We need the rocking button that latches a server bezel to a steel tab: 60,000 a year, V-0, dark grey.

Datum: middle of the pivot axis; x outboard, z forward, mm.

- Tab: inner face at x 0, 1.5 thick, up to 1 off either way. Its window, 11 wide, runs from z -19.5 to -13.1; its front edge lies at z -6.8.
- Pivot bearings: 4.8 bore, from 8.15 to 11.65 each side of the middle.
- Bezel opening: 21 x 31, corners 2.5 inboard and 4.5 outboard, centred at x -14.8, z 9.3. The face falls 13° outwards; the wall is 2 thick.
- Spring: 7 outside, 0.7 wire, at x -11.5, standing on z -3.5, 9 long when fitted.
- Plate behind, 2 thick, front face at z -2.5: the pressed stop. It is open from x -7.2 to 10.6, 16.3 wide, with two slots, 5.75 to 8.15 each side of the middle, that run on to x -16.8. Behind the lock bar's opening it has a hole of the same length, 4.1 wide.
- Lock bar, z 0 to 1.2: solid at x -22.8 when locked. Unlocked, it leaves x -26.6 to -20 open, 4.4 wide.

The tab pulls with 100 N; a thumb presses with 100 N. Nothing may reach behind z -19.5.

The hook must hold 100 N yet let go under a thumb, so it is a stiff rocker in moulded PC-ABS V0 and the steel spring does the flexing.

The holding face lies at z -13.5, 0.4 mm behind the window's edge, and its tip reaches x -0.5, right through the tab. A nominal tab pulls just outboard of the pivot, which closes the hook. Rocking 14° carries the tip 1.3 mm clear, or 0.3 mm if the tab lies 1 mm out.

A curved ramp behind the hook opens it as the bezel is pushed on. Two ribs back the hook's leg. The window over the hook lets the mould form its face without a slide.

The cap is 20 x 30 mm at its skirt and, with 1° of draft, leaves about 0.65 mm all round at the face. Two tails under the bezel's wall set it flush, and its skirt is cut to land flat on the plate at 14°.

A chamfered peg ends 0.4 mm ahead of the lock bar, so a locked button rocks only about 1°.

The part in CadQuery (millimetres):

```python
"""Button. A rocker about the y axis. The hook holds outboard of the pivot, so a pull on the bezel draws it further in."""

from math import dist, radians, tan
import cadquery as cq

WIDTH = 43.5
DEPTH = 37
CREASE_X, CROWN, SLOPE = 171, 1.5, 13  # the crowned grille breaks into a slope at each end
DRAFT = 1
RIB_DRAFT = 0.5
EDGE_R = 0.5
WALL = 2
RIB = 1.4
INSIDE_R = 0.8
SHUT_DRAFT = 3
PLAY, SLIP = 0.3, 0.05  # in moulded running fits, and between metal faces
HOST_ROOM = 15
KEEPER_T, OVERLAP = 1.5, 2
FLOAT = 1  # the tab, or keeper, may lie this far off either way, for shrinkage and warmth
BUTTON_X, OPENING_L, OPENING_W, GAP = 200.2, 21, 31, 0.5
INNER_R, OUTER_R = 2.5, 4.5  # the corners toward the tip are rounder
PIVOT_X, PIVOT_Z, PIVOT_D, PIVOT_L, ROCK = 215, 19.5, 4.5, 23, 14
YOKE_W, YOKE_BACK, YOKE_DROP, WINDOW_X, GUSSET = 16, 9, 5.5, -3.5, 40  # two cheeks join cap, trunnions and hook
HOOK_W, HOOK_DROP, HOOK_LAND, HOOK_T, RAMP_R = 10, 13.5, 0.5, 2.7, 18
TAIL_X = 187.5  # two tails under the slope set the cap flush
PEG_X, PEG_L, PEG_W, PEG_GAP, PEG_LEAD = 192.2, 3.5, 2.8, 0.4, 0.5  # the peg meets the lock bar
SPRING_X = 203.5
SEAT_Z = 25
SPIGOT_H = 2
SPRING_D = 7
WIRE = 0.7
MOUTH_Z = 0.3
LEAD_IN = 2.5
STRIP = 1.2
BAR_Z = 19.5
BAR_W = 8
CAP_X, PLATE_Z = BUTTON_X - PIVOT_X, HOST_ROOM + WALL
HOOK_TIP, HOOK_THROAT = KEEPER_T - OVERLAP, KEEPER_T + FLOAT + 4 * SLIP  # the keeper's inner face lies under the pivot
HOOK_END, HOOK_BACK = PIVOT_Z - MOUTH_Z, HOOK_THROAT + HOOK_T
CAP_RIB_Y = (YOKE_W - RIB - PLAY) / 2
SPIGOT_D = SPRING_D - 2 * WIRE - 2 * PLAY
BAR_WAY_Z = BAR_Z + STRIP + PLAY


def face_z(x):
    """Height of the shell's front face."""
    return DEPTH - CROWN * min(abs(x) / CREASE_X, 1) ** 2 - max(abs(x) - CREASE_X, 0) * tan(radians(SLOPE))


CAP_PLANE = cq.Plane(cq.Location((CAP_X, 0, face_z(BUTTON_X) - PIVOT_Z), (0, 1, 0), SLOPE))  # the slope, from the button's pivot


def over(plane, offset=0):
    """A block that fills the room over a plane."""
    return cq.Workplane(plane).workplane(offset=offset).rect(3 * WIDTH, 3 * WIDTH).extrude(3 * WIDTH)


def hang(outline, top, bottom, taper=DRAFT):
    """Extrudes an outline from top down to bottom, narrowing as it goes."""
    return outline.extrude(top - bottom, taper=taper).mirror("XY", (0, 0, top / 2))


def span(x0, x1, width):
    """A rectangle from x0 to x1."""
    return cq.Workplane("XY").pushPoints([((x0 + x1) / 2, 0)]).rect(x1 - x0, width)


def pair(x0, x1, y0, y1):
    """Two rectangles, from y0 to y1 on each side of the middle."""
    middles = [((x0 + x1) / 2, side * (y0 + y1) / 2) for side in (1, -1)]
    return cq.Workplane("XY").pushPoints(middles).rect(x1 - x0, y1 - y0)


def cheeked(x0, x1, width, cheek_x):
    """A rectangle from x0 to x1, merged with two cheeks that run from cheek_x to the yoke's back."""
    outline = cq.Sketch().push([((x0 + x1) / 2, 0)]).rect(x1 - x0, width).reset()
    for side in (1, -1):
        middle = ((cheek_x + YOKE_BACK) / 2, side * (HOOK_W + YOKE_W) / 4)
        outline = outline.push([middle]).rect(YOKE_BACK - cheek_x, (YOKE_W - HOOK_W) / 2).reset().clean()
    return cq.Workplane("XY").placeSketch(outline)


def cross(across):
    """Two crossed ribs on the spring's axis."""
    a, r = across / 2, RIB / 2
    points = [(a, -r), (a, r), (r, r), (r, a), (-r, a), (-r, r), (-a, r), (-a, -r), (-r, -r), (-r, -a), (r, -a), (r, -r)]
    return cq.Workplane("XY", origin=(SPRING_X - PIVOT_X, 0, 0)).polyline(points).close()


def button_outline(length, inset):
    outline = (
        cq.Sketch()
        .rect(length - 2 * inset, OPENING_W - 2 * inset)
        .vertices("<X")
        .fillet(max(INNER_R - inset, INSIDE_R + EDGE_R))
        .reset()
        .vertices(">X")
        .fillet(OUTER_R - inset)
        .reset()
    )
    return cq.Workplane("XY", origin=(CAP_X, 0, 0)).placeSketch(outline)


def hook_window():
    """The room over the hook's holding face."""
    lean = 2 * HOOK_DROP * tan(radians(DRAFT))
    window = hang(span(WINDOW_X - lean, HOOK_THROAT + lean, HOOK_W + 2 * lean + 2 * PLAY), HOOK_DROP, -HOOK_DROP)
    return window.faces("<Z").edges("|Y").fillet(EDGE_R)


def under_cap():
    """Pressed, the cap's skirt lands flat on the guide plate, and a notch in it clears the lock bar."""
    top = BAR_WAY_Z - PIVOT_Z
    foot = BAR_W / 2 + RIB
    head = foot - YOKE_DROP * tan(radians(2 * SHUT_DRAFT))
    notch = (
        cq.Workplane("YZ", origin=(CAP_X - WALL, 0, 0))
        .polyline([(-foot, top - YOKE_DROP), (foot, top - YOKE_DROP), (head, top), (-head, top)])
        .close()
        .extrude(-WIDTH)
    )
    plate = cq.Workplane("XY").box(3 * WIDTH, 3 * WIDTH, DEPTH).translate((0, 0, PLATE_Z - PIVOT_Z - DEPTH / 2))
    return plate.union(notch).rotate((0, 0, 0), (0, 1, 0), ROCK).intersect(over(cq.Plane.XY()))


def cap_room():
    """The cap's hollow, less two ribs that carry the yoke's cheeks through to the far wall."""
    room = button_outline(OPENING_L, GAP + WALL).extrude(DEPTH - PIVOT_Z, taper=DRAFT)
    room = room.cut(over(CAP_PLANE, -WALL)).faces(">Z").edges().fillet(INSIDE_R)
    ribs = pair(CAP_X - OPENING_L / 2, CAP_X + OPENING_L / 2, CAP_RIB_Y - RIB / 2, CAP_RIB_Y + RIB / 2)
    return room.cut(hang(ribs, face_z(BUTTON_X - OPENING_L / 2) - PIVOT_Z, 0, RIB_DRAFT))


high, peg_x = DEPTH - PIVOT_Z, PEG_X - PIVOT_X

# Yoke, whose cheeks run on down both sides of the hook's leg
yoke_x = CAP_X + OPENING_L / 2 - GAP - WALL
leg_x = HOOK_TIP - HOOK_DROP * tan(radians(DRAFT))
button = (
    hang(cheeked(yoke_x, HOOK_BACK, YOKE_W, 0), 0, -YOKE_DROP)
    .union(cheeked(yoke_x, HOOK_BACK, YOKE_W, 0).extrude(high, taper=DRAFT))
    .union(hang(cheeked(leg_x, HOOK_BACK, HOOK_W + PLAY, HOOK_THROAT + EDGE_R), 0, -HOOK_END))
)
button = (
    button.edges("|Y")
    .filter(lambda e: dist((e.Center().x, e.Center().z), (HOOK_THROAT, -YOKE_DROP)) < RIB)
    .fillet(RIB)
)
for angle in (0, ROCK):  # clear of the bezel's sloping wall, let go and pressed
    button = button.cut(over(CAP_PLANE, -WALL - PLAY).rotate((0, 0, 0), (0, 1, 0), angle))

# The ramp runs out LEAD_IN past the tab, to catch one that lies off; it is blunt there and steep at the tip, for an even push
nose, tip = (KEEPER_T + LEAD_IN, -HOOK_END), (HOOK_TIP, -HOOK_DROP - HOOK_LAND)
ramp = (
    cq.Workplane("XZ")
    .moveTo(*nose)
    .radiusArc(tip, RAMP_R)
    .lineTo(WINDOW_X, tip[1])
    .lineTo(WINDOW_X, -HOOK_END)
    .close()
    .extrude(YOKE_W, both=True)
)
back = (
    cq.Workplane("XZ")
    .polyline([(HOOK_BACK + EDGE_R, -HOOK_END), (YOKE_BACK, -HOOK_END), (YOKE_BACK, -YOKE_DROP)])
    .close()
    .extrude(YOKE_W, both=True)
)
button = button.cut(ramp).cut(back)

# Trunnions
button = button.union(cq.Workplane("XZ").circle(PIVOT_D / 2).extrude(PIVOT_L / 2, both=True))
button = button.cut(hook_window())

# Tails
tails = pair(TAIL_X - PIVOT_X, CAP_X - OPENING_L / 2 + WALL, CAP_RIB_Y - WALL / 2, CAP_RIB_Y + WALL / 2)
button = button.union(tails.extrude(high, taper=DRAFT).cut(over(CAP_PLANE, -WALL)))

# Cap, flush with the slope
cap = button_outline(OPENING_L, GAP).extrude(high, taper=DRAFT).cut(over(CAP_PLANE))
cap = cap.faces(">Z").edges().fillet(EDGE_R)
button = button.union(cap).cut(cap_room()).cut(under_cap())

# Gussets deepen the cap's ribs where they meet the yoke
gussets = hang(
    pair(CAP_X - OPENING_L / 2 + WALL, WINDOW_X - WALL, CAP_RIB_Y - RIB / 2, CAP_RIB_Y + RIB / 2),
    face_z(BUTTON_X - OPENING_L / 2) - PIVOT_Z,
    -YOKE_DROP,
    RIB_DRAFT,
)
gusset_plane = cq.Plane(cq.Location((yoke_x, 0, PLAY - YOKE_DROP), (0, 1, 0), GUSSET))
button = button.union(gussets.cut(over(CAP_PLANE, -WALL / 2)).intersect(over(gusset_plane)))

# Peg, whose chamfers lead the lock bar under it from either side
peg = hang(
    span(peg_x - PEG_L / 2, peg_x + PEG_L / 2, PEG_W),
    face_z(PEG_X) - PIVOT_Z - WALL / 2,
    BAR_Z + STRIP + PEG_GAP - PIVOT_Z,
)
button = button.union(peg.faces("<Z").edges("|Y").chamfer(PEG_LEAD))

# Crossed ribs seat and centre the spring
for across, z in ((SPRING_D, SEAT_Z), (SPIGOT_D, SEAT_Z - SPIGOT_H)):
    button = button.union(hang(cross(across), face_z(SPRING_X) - PIVOT_Z - WALL / 2, z - PIVOT_Z))

result = button
```
